Two flights of boarding steps fold up into the gaps in a deck's guard rail, and swing down by hand to the hall floor. Design the side plate; each flight has two, so four a year.

Take the deck rim's outer face and the floor as datums. The hinge is a 12 mm shoulder screw, 45 mm outside the rim and 645 mm up, with 10 mm between its head and the lug. The rim beam spans 540 to 700 mm and the deck's top is at 705 mm. The flight swings 155°. Three treads, 160 mm deep, lie level when lowered, with tops at 190, 380 and 570 mm.

The flight must stay up without a catch, and must not rest on the floor when down. A 1.5 kN person may stand on the lowest tread, about 340 mm out from the hinge.

One plate has to be side, hinge and both stops. Folded up, it is a strip 160 mm wide that stands on the deck with a square foot. The strip lies 35 to 195 mm inboard of the hinge, so its own weight keeps it there. That does not make it a guard: the flight weighs about 23 kg, some 105 mm inboard of the hinge, so 24 N m, or a push of about 30 N at its top, swings it out over a drop of 705 mm. So the guard rail's designer is asked for two lift-out bars across each gap, 650 mm lengths of the 42.4 mm rail tube, at the heights of rail and mid rail. They are pinned in hooks on the outer faces of posts and rail, 42 mm outside the rim. The strip's edge lies 10 mm outside the rim, so the folded flight clears the lower bar by 32 mm; if pushed, it leans out 3° against the bar and falls back. In line with the posts, that bar would foul the strip by 10 mm. The deck must not be used until the bars are fitted.

Lowered, a 30 mm straight heel meets the rim's face between 550 and 580 mm above the floor. A person on the lowest tread gives 1,500 N × 0.34 m = 510 N m. About 80 mm below the hinge that is 6.4 kN, or 3.2 kN for each plate. On 30 × 8 mm it presses at 13 MPa. The slanting end then lies parallel to the floor, 20 mm clear. The end reaches 507 mm out from the hinge and the heel's lower edge lies 95 mm below it, so each millimetre that the welded lug holds the hinge too far out lowers the end by 5.3 mm. The play in the hinge hole, 0.25 mm to a side, takes another 1.3 mm. With a gap of 5 mm, a lug 0.7 mm too far out would put the end on the floor; with 20 mm, the lug may be 3.5 mm out.

The plate is 8 mm S355, laser cut, which makes all these edges in one pass. The hinge hole is drilled to 12.5 mm for a free swing, and the 8 mm thickness leaves 2 mm of side play on the screw.

CAD program (FreeCAD, mm):

```python
"""Step cheek. Drawn about its hinge. Folded up, it stands on the deck past centre; lowered, its heel bears on the rim."""

import math

import FreeCAD as App
import Part
from FreeCAD import Vector

Z = Vector(0, 0, 1)
FLOOR_T = 5
RIM_Z = (540, 700)
DECK_Z = RIM_Z[1] + FLOOR_T
STEP_DEPTH = 160
STEP_SWING = 155
STEP_FLOOR_GAP = 20  # each millimetre that the lug is too far out takes 5.3 mm of it
STEP_HINGE = (45, 645)
STEP_EAR_R = 35
STEP_HEEL_Z = (550, 580)
STEP_PIN_D = 12
STRINGER_T = 8


def outline(corners):
    """A face through corners (u, v) or (u, v, radius)."""
    points = [Vector(c[0], c[1], 0) for c in corners]
    edges = []
    start = last = None
    for i, corner in enumerate(corners):
        p = points[i]
        begin = end = p
        arc = None
        if len(corner) == 3:
            radius = corner[2]
            back = (points[i - 1] - p).normalize()
            ahead = (points[(i + 1) % len(points)] - p).normalize()
            half = back.getAngle(ahead) / 2
            begin = p + back * (radius / math.tan(half))
            end = p + ahead * (radius / math.tan(half))
            middle = p + (back + ahead).normalize() * (radius / math.sin(half) - radius)
            arc = Part.Arc(begin, middle, end).toShape()
        if last is None:
            start = begin
        else:
            edges.append(Part.LineSegment(last, begin).toShape())
        if arc:
            edges.append(arc)
        last = end
    edges.append(Part.LineSegment(last, start).toShape())
    return Part.Face(Part.Wire(edges))


def stowed(out, z):
    """Where a point of the lowered steps, out from the rim and at a height, lies about their hinge when they are folded up."""
    return App.Rotation(Z, STEP_SWING).multVec(Vector(out - STEP_HINGE[0], z - STEP_HINGE[1], 0))


def on_steps(u, z):
    """The point of the folded steps at u from their hinge, which comes down to a height."""
    start, way = stowed(0, z), stowed(1, z) - stowed(0, z)
    return start + way * ((u - start.x) / way.x)


r, foot = STEP_EAR_R, DECK_Z - STEP_HINGE[1]
heel, tips = [stowed(0, z) for z in STEP_HEEL_Z[::-1]], [on_steps(u, STEP_FLOOR_GAP) for u in (-r, -r - STEP_DEPTH)]
corners = [(-r - STEP_DEPTH, foot), (-r, foot), (-r, -r, r), (r / 2, -r, r - 5), *((p.x, p.y) for p in heel), (-r, 2 * foot + r, 30), *((p.x, p.y, 8) for p in tips)]

plate = outline(corners).extrude(Z * STRINGER_T)
result = plate.cut(Part.makeCylinder((STEP_PIN_D + 0.5) / 2, STRINGER_T))
Part.show(result)
```
